Two wire rims of a pair of sunglasses need joining above the nose. Take the centre plane between them as datum. At the joint, each rim's side stands 8.0 mm out. The rims close in downwards by 6.6° each, lean 3° forward at the top, and open towards the rear by 7° each. The wire is 1 mm wide and 2.2 mm deep from front to back.

The joints are brazed, which leaves soft metal behind. In the worst case one lens is held and the other is pushed with 5 N at its centre, 37.5 mm from the datum. The part is in plain view and gets sweat and sun cream. Volume is 50,000 a year.

I blank this part from 2 mm nickel silver strip and arch it in a progressive die. Nickel silver brazes well, and the volume pays for the die. Bare, it would tarnish in sweat and could cause a nickel rash, so the frame is gold plated after brazing, over a nickel-free undercoat.

The bar is 2 x 2 mm. The push gives 5 x 43 = 215 N·mm at its far end, and 161 MPa over 1.33 mm³; a 1.5 mm bar would see 382 MPa. A 3 mm flat at the crown lets the strip carry the part through the die. From there each half bends on a 25 mm radius until its foot is square to the leaning rim.

Each foot is notched to lie on the side and the back of the wire. That gives about 2 x (2.2 + 1) = 6.4 mm² of braze and locates the rim from front to back. The bar stands 1.2 mm proud of the rims in front, and a 0.8 mm lip reaches behind them. The steps are rounded to 0.6 mm.

The part in CadQuery (millimetres):

```python
"""Bridge. X runs out from the centre plane, Y to the front, Z up along the rims, which lean 3° forward."""

from math import acos, atan2, cos, degrees, sin, tan
import cadquery as cq

LENS_CENTRE = (37.5, 2, 24.6)
TILT, WRAP = 8, 6  # lean of the front and sweep of each lens
BASE_R = 130
RIM_FACE = 1
RIM_DEPTH = 2.2
CORNERS = [(23.9, 6.5, 6, 40), (14.9, 11.3, 10, 90), (-18.8, 11.5, 11, 55),
           (-9.8, -11.9, 12, 95), (11.2, -14.9, 10, 40), (16.3, -9.1, 12, 110)]
BRIDGE_AT = 71.7  # brazed seat, along the rim from the outer corner
BRIDGE_H, BRIDGE_CROWN, BRIDGE_ARCH_R, BRIDGE_STEP, BRIDGE_HEEL, BRIDGE_R = 2, 3, 25, 5.5, 6.3, 0.6
BRIDGE_DEPTH, BRIDGE_PROUD, BRIDGE_LIP = 2, 1.2, 0.8  # its bar; how far it stands before and behind the rims


def on_sphere(p):
    """A point of the flat lens shape, laid on the base curve so that circles stay circles."""
    scale = 1 / (1 + (p.Length / (2 * BASE_R)) ** 2)
    return cq.Vector(p.x, p.y, p.Length ** 2 / (2 * BASE_R)) * scale


def rim_arcs():
    """The rim's outer side, at the middle of its depth: round corners and bowed sides, all tangent."""
    sides, arcs = [], []
    for (*a, r, bow), (*b, next_r, _) in zip(CORNERS, CORNERS[1:] + CORNERS[:1]):
        a, b = cq.Vector(*a), cq.Vector(*b)
        span, near, far = (b - a).Length, bow - r, bow - next_r
        turn = acos((near ** 2 + span ** 2 - far ** 2) / (2 * near * span))
        angle = atan2(b.y - a.y, b.x - a.x) + turn
        hub = a + cq.Vector(cos(angle), sin(angle)) * near
        sides.append([hub + (p - hub).normalized() * bow for p in (a, (a + b) * 0.5, b)])
    for k, (x, y, r, _) in enumerate(CORNERS):
        hub, start, end = cq.Vector(x, y), sides[k - 1][2], sides[k][0]
        arcs += [(start, hub + ((start + end) * 0.5 - hub).normalized() * r, end), sides[k]]
    return [cq.Edge.makeThreePointArc(*map(on_sphere, points)) for points in arcs]


def across_rim(line, run=0):
    """The rim's cross-section at a distance along the line: X toward the lens, Y toward the eye."""
    at = line.positionAt(run / line.Length())
    heading = line.tangentAt(run / line.Length())
    return cq.Plane(at, (cq.Vector(0, 0, BASE_R) - at).cross(heading), heading)


def turned(axis, angle):
    return cq.Location((0, 0, 0), axis, angle)


LENS = (cq.Location(LENS_CENTRE) * turned((1, 0, 0), -TILT) * turned((0, 0, 1), -WRAP)
        * turned((1, 0, 0), 90))
LENS_EDGE = cq.Wire.assembleEdges(rim_arcs())
BRIDGE_SEAT = cq.Plane(LENS * cq.Location(across_rim(LENS_EDGE, BRIDGE_AT)))
BRIDGE_LEAN = degrees(atan2(-BRIDGE_SEAT.zDir.y, -BRIDGE_SEAT.zDir.z))
BRIDGE_ARCH = atan2(-BRIDGE_SEAT.zDir.x, -BRIDGE_SEAT.zDir.z)
BRIDGE_KNEE = BRIDGE_CROWN / 2 + BRIDGE_ARCH_R * tan(BRIDGE_ARCH / 2)
BRIDGE_RISE = (BRIDGE_SEAT.origin.x - BRIDGE_KNEE) * tan(BRIDGE_ARCH)
BRIDGE_FOOT = (cq.Location((BRIDGE_KNEE, 0, 0)) * turned((0, 1, 0), degrees(BRIDGE_ARCH))
               * cq.Location((-BRIDGE_KNEE, 0, 0)))
BRIDGE = (cq.Location((0, BRIDGE_SEAT.origin.y, BRIDGE_SEAT.origin.z)) * turned((1, 0, 0), -BRIDGE_LEAN)
          * cq.Location((0, 0, BRIDGE_RISE)))


def bridge_plan():
    """The bar and one foot, notched to lie on the side and the back of a rim."""
    foot = cq.Plane(BRIDGE * BRIDGE_FOOT)
    front, corner, lip, heel = (foot.toLocalCoords(BRIDGE_SEAT.toWorldCoords(p)).toTuple()[:2] for p in (
        (0, -RIM_DEPTH / 2, 0), (0, RIM_DEPTH / 2, 0), (RIM_FACE, RIM_DEPTH / 2, 0),
        (RIM_FACE, RIM_DEPTH / 2 + BRIDGE_LIP, 0)))
    face = front[1] + BRIDGE_PROUD
    return (
        cq.Workplane("XY", origin=(0, 0, -BRIDGE_H))
        .polyline([(-BRIDGE_DEPTH, face), (-BRIDGE_DEPTH, face - BRIDGE_DEPTH), (BRIDGE_STEP, face - BRIDGE_DEPTH),
                   (BRIDGE_HEEL, heel[1]), heel, lip, corner, front, (front[0], face)])
        .close()
        .extrude(2 * BRIDGE_H)
        .edges("|Z")
        .edges(cq.selectors.BoxSelector((BRIDGE_DEPTH, -10, -BRIDGE_H), (BRIDGE_HEEL + BRIDGE_R, 10, BRIDGE_H)))
        .fillet(BRIDGE_R)
        .edges("|Z")
        .edges(cq.selectors.NearestToPointSelector((front[0], face, 0)))
        .fillet(BRIDGE_DEPTH / 2)
    )


def on_arch(radius, angle):
    """A point of the arch, seen from the front."""
    return BRIDGE_CROWN / 2 + radius * sin(angle), radius * cos(angle) - BRIDGE_ARCH_R


INNER_R, OUTER_R = BRIDGE_ARCH_R - BRIDGE_H / 2, BRIDGE_ARCH_R + BRIDGE_H / 2

bridge = (
    cq.Workplane("XZ", origin=(0, 1.5 * BRIDGE_DEPTH, 0))
    .moveTo(0, -BRIDGE_H / 2)
    .lineTo(*on_arch(INNER_R, 0))
    .threePointArc(on_arch(INNER_R, BRIDGE_ARCH / 2), on_arch(INNER_R, BRIDGE_ARCH))
    .polarLine(BRIDGE_HEEL, -degrees(BRIDGE_ARCH))
    .polarLine(BRIDGE_H, 90 - degrees(BRIDGE_ARCH))
    .lineTo(*on_arch(OUTER_R, BRIDGE_ARCH))
    .threePointArc(on_arch(OUTER_R, BRIDGE_ARCH / 2), on_arch(OUTER_R, 0))
    .lineTo(0, BRIDGE_H / 2)
    .close()
    .extrude(3 * BRIDGE_DEPTH)
    .intersect(cq.Workplane(obj=bridge_plan().val().moved(BRIDGE_FOOT)))
    .mirror("YZ", union=True)
)

result = bridge
```
